Job: close the front of an electric cylinder, guide and seal its rod, and stand on the machine bed. The datum is the barrel's front face on the rod axis, forwards positive.

The barrel is 39 mm square with a 25 mm bore and four tapped M5 holes on a 28 mm square, for M5 x 20 screws. The bed lies 32 mm below the axis, with two M6 screws 60 mm apart at +10 mm. The rod is 16 mm thick and slides in a bought bronze bush, 16 x 20 x 30 mm, pressed in. A one-piece rubber seal, 16 x 22 x 4 mm with a scraper lip, must stay on the rod's chromed length, which ends at +35.5 mm with the rod fully in. A stop ring, 24 / 17 mm, is glued on at -8 mm and takes 1,360 N.

Side force is 20 N, 124 mm ahead of the datum at full stroke. There is dust outside and grease inside. Width limit 85 mm; 800 a year.

Rod and barrel must share one axis, so the bush seat, the seal groove and the spigot that enters the barrel are cut in one set-up, from 6061-T6 bar.

The spigot is 24.95 mm in diameter and 8 mm long, and its end carries the stop ring. The 20 mm bush seat starts there and runs 30 mm deep, which leaves 2.5 mm of wall in the spigot. The side force acts 102 mm ahead of the bush, so its front edge sees about 20 x (102 + 30) / 30 = 88 N.

A 30 mm boss, 15 mm long, reaches +35 mm and holds the seal in a closed groove, 22 x 4.5 mm, behind a 3 mm lip. The seal is folded in, so no retaining ring is needed. Between seal and bush, 5.5 mm of 18 mm bore holds grease.

The stop force puts 340 N on each M5 screw. The feet are 75 mm wide and 12 mm high, with sunk M6 heads.

CAD program (FreeCAD, mm):

```python
"""Front block."""

import FreeCAD as App
import Part
from FreeCAD import Vector

AXIS_HEIGHT = 32
EDGE = 0.5
CLEARANCE = {3: 3.4, 4: 4.5, 5: 5.5, 6: 6.6}
COUNTERBORE = {4: 8, 5: 9.5, 6: 11}
CORNER_R = 5
BORE = 25
TIE_SQUARE, TIE_SCREW = 28, 5
TIE_SINK = 12
BLOCK_SIDE, BLOCK_LENGTH = 40, 20
FOOT_SPAN, FOOT_HEIGHT, FOOT_R = 75, 12, 3
FOOT_PITCH, FOOT_SCREW, FOOT_SINK = 60, 6, 6.5  # for ISO 4762 M6
SPIGOT_D, SPIGOT_LENGTH = BORE - 0.05, 8
BOSS_D, BOSS_LENGTH, BOSS_HOLE, BOSS_LIP = 30, 15, 18, 3
SEAL_D = 22
SEAL_GROOVE = 4.5
BUSH_SEAT = 20
BUSH_LENGTH = 30


def square(side):
    return [(x * side / 2, y * side / 2) for x, y in ((1, 1), (-1, 1), (-1, -1), (1, -1))]


TIE_HOLES = square(TIE_SQUARE)


def block_outline():
    side, foot = BLOCK_SIDE / 2, FOOT_SPAN / 2
    bottom, step = -AXIS_HEIGHT, FOOT_HEIGHT - AXIS_HEIGHT
    points = [
        (-foot, bottom), (foot, bottom), (foot, step), (side, step),
        (side, side), (-side, side), (-side, step), (-foot, step),
    ]
    points.append(points[0])
    return Part.Face(Part.makePolygon([Vector(x, y, 0) for x, y in points]))


def upright_edges(shape, y):
    """The edges along z at both sides of the block, at height y."""
    return [
        e for e in shape.Edges
        if abs(e.BoundBox.ZLength - BLOCK_LENGTH) < 0.01
        and abs(abs(e.CenterOfMass.x) - BLOCK_SIDE / 2) < 0.01
        and abs(e.CenterOfMass.y - y) < 0.01
    ]


def screw_hole(screw, sink, depth, point, direction):
    """Counterbored hole from point along direction."""
    hole = Part.makeCylinder(CLEARANCE[screw] / 2, depth, point, direction)
    head = Part.makeCylinder(COUNTERBORE[screw] / 2, sink, point, direction)
    return hole.fuse(head)


def end_block():
    """The block without boss and bores: outer face at z = 0, spigot toward +z. The brief's datum is at z = 20, its forwards is -z."""
    block = block_outline().extrude(Vector(0, 0, BLOCK_LENGTH))
    block = block.makeFillet(CORNER_R, upright_edges(block, BLOCK_SIDE / 2))
    block = block.makeFillet(FOOT_R, upright_edges(block, FOOT_HEIGHT - AXIS_HEIGHT))

    length = BLOCK_LENGTH + SPIGOT_LENGTH
    spigot = Part.makeCylinder(SPIGOT_D / 2, length)
    spigot = spigot.makeChamfer(EDGE, [e for e in spigot.Edges if e.CenterOfMass.z > length - 0.01])
    block = block.fuse(spigot).removeSplitter()

    for x, y in TIE_HOLES:
        block = block.cut(screw_hole(TIE_SCREW, TIE_SINK, BLOCK_LENGTH, Vector(x, y, 0), Vector(0, 0, 1)))
    for x in (-FOOT_PITCH / 2, FOOT_PITCH / 2):
        top = Vector(x, FOOT_HEIGHT - AXIS_HEIGHT, BLOCK_LENGTH / 2)
        block = block.cut(screw_hole(FOOT_SCREW, FOOT_SINK, FOOT_HEIGHT, top, Vector(0, -1, 0)))
    return block


inner = BLOCK_LENGTH + SPIGOT_LENGTH
boss = Part.makeCylinder(BOSS_D / 2, BOSS_LENGTH, Vector(0, 0, -BOSS_LENGTH))
boss = boss.makeChamfer(EDGE, [e for e in boss.Edges if e.CenterOfMass.z < -BOSS_LENGTH + 0.01])
block = end_block().fuse(boss).removeSplitter()
block = block.cut(Part.makeCylinder(BOSS_HOLE / 2, BOSS_LENGTH + inner, Vector(0, 0, -BOSS_LENGTH)))
block = block.cut(Part.makeCylinder(BUSH_SEAT / 2, BUSH_LENGTH, Vector(0, 0, inner - BUSH_LENGTH)))
block = block.cut(Part.makeCylinder(SEAL_D / 2, SEAL_GROOVE, Vector(0, 0, BOSS_LIP - BOSS_LENGTH)))

result = block.removeSplitter()
Part.show(result)
```
